Where a robot's cable harness comes up through the hollow base axis, it must be held to the turning frame, so that the twist of ±170° stays in the length below.

Take x forward and y left from the axis, and z up from the screw line.

- Frame: a wall at x = 85, facing the axis, flat from y = -36 to 30 and up to z = 23. It has M6 threads at y = -12 and 11, z = 0.
- Harness: 19 mm thick, upright, centred at x = 28, y = 10.5, z = 71.
- Clip: a rubber-lined P-clip with an M6 eye. The eye lies 20.5 mm beside the harness centre, and its back 12 mm from it.
- Below: a sleeve flange of 73 mm radius, whose top is at z = -25.

Allow for a careless tug of 100 N. The clip is fitted from the axis side. Quantity: 1,000 a year.

The clip's back must stand at x = 40, which is 45 mm in from the wall and above it. A strip with two opposite bends gets there: a foot on the wall, a slanted middle and an upright end parallel to the foot.

I use 4 mm steel, 50 mm wide, laser cut, bent and zinc plated. A 100 N tug at z = 71 gives 7.1 N m at the screw line. There two 6.6 mm holes leave 36.8 mm of width, so the stress is 7,100 / 98 = 72 MPa, well under the 235 MPa yield.

The foot ends 9 mm above the sleeve's flange. The bends have a 6 mm inside radius, and the first starts clear of the screw heads. The upright end has a 6 mm hole at y = -10 for a pressed-in M6 stud that points to the axis, so the clip and its nut go on from the open side.

CAD program (CadQuery, mm):

```python
"""Hub bracket. x and y are as in the brief, but z is up from the floor under the robot: the screw line lies at z = 394."""

import math
import cadquery as cq

CLEARANCE = 6.6
STUD_M = 6  # clinched into a sheet that is too thin to tap
BEND_RADIUS = 1.5  # in sheet thicknesses
T = 4
HUB_BRACKET = [(83, 378), (83, 415), (42, 440), (42, 480)]  # (x, z) of its middle
HUB_BRACKET_SCREWS = [(-12, 394), (11, 394)]  # (y, z)
HUB_CLIP = (-10, 465)

(x0, z0), (_, z1), (x1, z2), (_, z3) = HUB_BRACKET
half = T / 2
miter = half * math.tan(math.atan2(x0 - x1, z2 - z1) / 2)

# the sheet with sharp bends, from y = 22 to y = -28
bracket = (
    cq.Workplane("XZ", origin=(0, 22, 0))
    .polyline([
        (x0 + half, z0),
        (x0 + half, z1 + miter),
        (x1 + half, z2 + miter),
        (x1 + half, z3),
        (x1 - half, z3),
        (x1 - half, z2 - miter),
        (x0 - half, z1 - miter),
        (x0 - half, z0),
    ])
    .close()
    .extrude(50)
)

# the corners of both ends
bracket = bracket.edges("|X").fillet(8)

# the insides of the bends, then their outsides
bracket = (
    bracket.edges("|Y")
    .filter(lambda e: z0 + 20 < e.Center().z < z3 - 20 and x1 < e.Center().x < x0)
    .fillet(BEND_RADIUS * T)
)
bracket = (
    bracket.edges("|Y")
    .filter(lambda e: z0 + 20 < e.Center().z < z3 - 20 and not x1 < e.Center().x < x0)
    .fillet((BEND_RADIUS + 1) * T)
)

# the holes for the screws and for the clip's stud
screw_holes = cq.Workplane("YZ").pushPoints(HUB_BRACKET_SCREWS).circle(CLEARANCE / 2).extrude(100)
stud_hole = cq.Workplane("YZ").pushPoints([HUB_CLIP]).circle(STUD_M / 2).extrude(100)

result = bracket.cut(screw_holes).cut(stud_hole)
```
